Each quarter-turn valve on our manifold needs a hard stop at open and at shut, and this ring on the stem provides both.

The stem is 6 across with two flats 4.5 apart. A shoulder on it holds the ring's inner face 0.1 above the valve body's flat. The handle rests on the ring's outer face, 3 mm further out, and its skirt leaves a space 12 wide round the ring.

The body has two opposite curved recesses, 2.5 wide and 1.5 deep, on a radius of 5.2. Their centre lines sweep 106.7° and their ends are round. Their middles lie in line with the valve's bore, as do the stem's flats when the valve is open. Seen from outside, it shuts clockwise. The stem must turn exactly 90°.

A careless push brings 1.4 N m onto the stops. The place is outside the seals, but damp. 18,000 a year.

Small, flat, and needed 18,000 times: the ring suits pressing from stainless powder and sintering, which forms the double-flat hole and the lugs without machining.

It is 11.5 across, to turn inside the 12 space, and 3 thick, to carry the handle at its height. The hole is 0.2 over the stem's section.

Two lugs share the load. Each is 2.2 wide with round ends, and its centre line spans 26° on the 5.2 radius. In the given recesses that leaves the ring a turn of 84°. They are 1.5 high, so they enter 1.4 and stay 0.1 off the floor.

The stem turns further than the ring. The hole's play lets it turn 3° in the ring before it bears, at either stop, so it turns 84 + 2 x 3 = 90°. Lugs of 20° would give the ring itself 90° and the stem 96°, 6° too far.

The lugs run out to the ring's rim, which trims them to 1.65 wide. Otherwise the punch round them would have a thin wall.

At 1.4 N m each lug takes 1,400/(2 x 5.2) = 135 N on about 1.65 x 1.4 mm, or 58 MPa.

The part in FreeCAD (millimetres):

```python
"""Stop ring. Its two lugs run out to the rim; they give both stops and bear 4.5 N m.

z = 0 is the ring's inner face, 0.1 above the body's flat, and z points outward.
The hole's flats lie along y. At the open stop they stand 3 degrees off the line of the bore, by the hole's play.
"""

import math

import FreeCAD as App
import Part
from FreeCAD import Vector

STEM_D = 6
STEM_AF = 4.5
RING_D = 11.5
RING_H = 3
LUG_AT = 5.2
LUG_W = 2.2
LUG_H = 1.5
LUG_ARC = 26  # the ring turns 84 degrees; the hole's play gives the stem the other 6
TURN = 90
SOCKET_PLAY = 0.2


def stem(height, play=0):
    width = STEM_AF + play
    flats = Part.makeBox(width, 2 * STEM_D, height, Vector(-width / 2, -STEM_D, 0))
    return Part.makeCylinder((STEM_D + play) / 2, height).common(flats)


def stop_arc(middle, sweep, width, height):
    half = math.radians(sweep / 2)
    c, s = math.cos(half), math.sin(half)
    r_in, r_out = LUG_AT - width / 2, LUG_AT + width / 2
    tip_x = LUG_AT * c - width / 2 * s
    tip_y = LUG_AT * s + width / 2 * c
    in_start, in_end = Vector(r_in * c, -r_in * s, 0), Vector(r_in * c, r_in * s, 0)
    out_start, out_end = Vector(r_out * c, r_out * s, 0), Vector(r_out * c, -r_out * s, 0)
    arcs = [
        Part.Arc(in_start, Vector(r_in, 0, 0), in_end),
        Part.Arc(in_end, Vector(tip_x, tip_y, 0), out_start),
        Part.Arc(out_start, Vector(r_out, 0, 0), out_end),
        Part.Arc(out_end, Vector(tip_x, -tip_y, 0), in_start),
    ]
    outline = Part.Wire([arc.toShape() for arc in arcs])
    lug = Part.Face(outline).extrude(Vector(0, 0, height))
    lug.rotate(Vector(0, 0, 0), Vector(0, 0, 1), middle)
    return lug


ring = Part.makeCylinder(RING_D / 2, LUG_H + RING_H, Vector(0, 0, -LUG_H))

# all that is cut away around the lugs
waste = Part.makeCylinder(RING_D, LUG_H)
for side in (0, 180):
    waste = waste.cut(stop_arc(side + 90 + TURN / 2, LUG_ARC, LUG_W, LUG_H))
waste.translate(Vector(0, 0, -LUG_H))

ring = ring.cut(waste).cut(stem(RING_H, SOCKET_PLAY))

result = ring
Part.show(result)
```
